Each end wall of our load dolly holds two axle screws, and I need one part to close over both. It must stop them working out, keep dirt off the grease plugs in their heads, and take knocks when the dolly turns against a wall.

Datum: the point midway between the axle centres on the wall's outer face, x along the wall, z up. The axle screws are at x ±81.25, in countersinks 34 across, with their heads 0.2 below the face. M8 threads run through the 14 mm aluminium wall at x ±43.15 and ±119.35, z ±38.1. A roller turns 4.5 behind the wall, so nothing may come out on that side. The wall is flat to x ±150, 65 upward and, out to x ±131, 52 downward.

Floors are wet and gritty. We need 300 a year.

One flat plate over both axle screws does the whole job, and its flat back traps heads that lie only 0.2 below the wall. I use S235, 6.35 thick, because it takes knocks and costs little. It is laser-cut to 262 x 100 with R10 corners, which stays on the flat of the wall.

The eight holes are drilled 9 mm and countersunk to 17.9 at 90 degrees on the mill, so no screw head stands out to catch. The countersink is 4.45 deep and leaves 1.9 of straight hole. An M8 x 20 screw then reaches 13.65 into the 14 mm wall: nearly full thread, and nothing toward the roller. The outer edge has a 1 mm chamfer, which leaves 1.7 of metal at the face between the outer countersinks and the plate's ends, and the plate is powder-coated black against the wet.

CAD program (build123d, mm):

```python
"""End plate, drawn lying on its back: the origin is the brief's datum, but y runs up the wall and z points out of it."""

from build123d import *

SIDES = (-1, 1)
WHEEL_X = 81.25
PLATE_W, PLATE_H, PLATE_T, PLATE_R, PLATE_PITCH = 262, 100, 6.35, 10, 76.2
PLATE_CHAMFER, PLATE_SINK_D = 1, 17.9
PLATE_SCREWS = [(s * WHEEL_X + a * PLATE_PITCH / 2, b * PLATE_PITCH / 2) for s in SIDES for a in SIDES for b in SIDES]
CLEARANCE = {3: 3.4, 4: 4.5, 5: 5.5, 6: 6.6, 8: 9}

with BuildPart() as plate:
    with BuildSketch():
        RectangleRounded(PLATE_W, PLATE_H, PLATE_R)
    extrude(amount=PLATE_T)
    chamfer(plate.edges().group_by(Axis.Z)[-1], PLATE_CHAMFER)
    with Locations([(x, y, PLATE_T) for x, y in PLATE_SCREWS]):
        CounterSinkHole(CLEARANCE[8] / 2, PLATE_SINK_D / 2, counter_sink_angle=90)

result = plate.part
```
